Closing the rear of a distribution board's five-pole feed inlet, this part keeps the blades in and guides their wires. From the inlet's rear face it enters five chambers, 9.3 × 8 mm at 10 mm pitch, parted by 0.7 mm walls that start 0.8 mm in; each chamber's roof has a window 3 mm wide from 1.2 to 2.6 mm, and the contacts start at 4 mm. A 4 mm² wire, about 4 mm over its insulation, enters 2.5 mm to either side of each pole's middle and 1.6 mm above it, while a screwdriver on the other side must pass over a spring loop, its top 4.9 mm in and 1 mm below the middle, to open the one leg that spans both sides; a 100 N plug push puts up to 20 N on each blade, phases differ by 400 V, and 5,000 are needed yearly.

Five blades must be held against 20 N each, and wire and screwdriver need separate ways in. One moulding in flame-retardant PA6 does this for all poles: a 0.8 mm plate with five plugs, 9.2 mm wide and 4 mm long. The 0.8 mm gaps between the plugs let the chamber walls run back to the plate, so that the path between neighbouring phases leads round them.

Each plug ends right behind its contact. A barb 2.8 mm wide stands 0.4 mm into the roof window, where 20 N press with 20/(2.8 × 0.4) = 18 MPa.

There are two wire mouths a pole, as a screwdriver beside one opens the spring for the other. Insulation enters 3.3 mm and stops at a throat 3 mm wide, through which the bare conductor goes on. Under each mouth the tool slot's floor climbs 1.9 mm over the plug's length and so lifts the blade over the spring's loop.

The model, in FreeCAD:

```python
"""Inlet back."""

import FreeCAD as App
import Part
from FreeCAD import Vector
from math import sqrt

SIDES = (1, -1)
PLAY = 0.05  # round a part in its moulded pocket
CONTACT_PITCH = 10
BACK_L = 4
BACK_WINDOW = (1.2, 2.6)
BACK_BARB = 0.4
CHAMBER_Z = 4
BACK_PLUG_W = 9.2
BACK_PLATE_T = 0.8
ENTRY_Y, ENTRY_Z, ENTRY_W, OPENING_W, TOOL_SLOT_Z = 2.5, 1.6, 4.4, 3, (-3.2, -1.2)
ENTRY_DEPTH, TOOL_WEB_L = 3.3, 1.5
BLADE_T = 1
HANGER_Z = CHAMBER_Z - 0.15


def about(middle, width):
    return middle - width / 2, middle + width / 2


def wider(span, by):
    return span[0] - by, span[1] + by


def box(x0, x1, y0, y1, z0, z1):
    return Part.makeBox(x1 - x0, y1 - y0, z1 - z0, Vector(x0, y0, z0))


def prism(corners, y0, y1):
    """Extrudes a polygon of (x, z) corners from y0 to y1."""
    points = [Vector(x, y0, z) for x, z in corners]
    return Part.Face(Part.makePolygon(points + points[:1])).extrude(Vector(0, y1 - y0, 0))


def pole_places(poles):
    return [(k - (poles - 1) / 2) * CONTACT_PITCH for k in range(poles)]


def entry_mouth(y, side):
    """A wire's mouth, with its lower inner corner rounded."""
    (inner, outer), (low, _) = about(ENTRY_Y, ENTRY_W), about(ENTRY_Z, ENTRY_W)
    radius = 0.8
    crown = radius - radius / sqrt(2)

    def at(across, z):
        return Vector(0, y + side * across, z)

    corner = Part.Arc(at(inner, low + radius), at(inner + crown, low + crown), at(inner + radius, low)).toShape()
    rest = Part.makePolygon([
        at(inner + radius, low),
        at(outer, low),
        at(outer, CHAMBER_Z),
        at(OPENING_W / 2, CHAMBER_Z),
        at(OPENING_W / 2, CHAMBER_Z - 0.35),
        at(inner, CHAMBER_Z - 1.55),
        at(inner, low + radius),
    ])
    return Part.Face(Part.Wire([corner] + rest.Edges)).extrude(Vector(ENTRY_DEPTH, 0, 0))


def back_openings(poles):
    """Two mouths a pole, which take a wire's insulation, and under each a tool slot that leads a screwdriver over the spring's loop onto its leg."""
    floor, roof = TOOL_SLOT_Z
    mouths = [entry_mouth(y, side) for y in pole_places(poles) for side in SIDES]
    slots = [prism([(0, floor), (BACK_L, roof - 0.1), (BACK_L, roof), (0, roof)], *span) for span in entry_spans(poles)]
    return mouths + slots


def entry_spans(poles):
    return [about(y + side * (ENTRY_Y - 0.1), OPENING_W) for y in pole_places(poles) for side in SIDES]


poles = 5

places, (catch, toe), height = pole_places(poles), wider(BACK_WINDOW, -PLAY), about(0, 2 * (CHAMBER_Z - PLAY))

plate = box(0, BACK_PLATE_T, *about(0, 2 * places[-1] + BACK_PLUG_W), *height)
plugs = [box(0, BACK_L, *about(y, BACK_PLUG_W), *height) for y in places]
piece = plate.multiFuse(plugs).removeSplitter()

for opening in back_openings(poles):
    piece = piece.cut(opening)
for span in entry_spans(poles):
    piece = piece.cut(box(TOOL_WEB_L, BACK_L, *span, TOOL_SLOT_Z[1], HANGER_Z - BLADE_T))

barb = [(catch, CHAMBER_Z - PLAY), (toe, CHAMBER_Z - PLAY), (catch + 0.4, CHAMBER_Z + BACK_BARB), (catch, CHAMBER_Z + BACK_BARB)]
piece = piece.multiFuse([prism(barb, *about(y, OPENING_W - 0.2)) for y in places])

result = piece.removeSplitter()
Part.show(result)
```
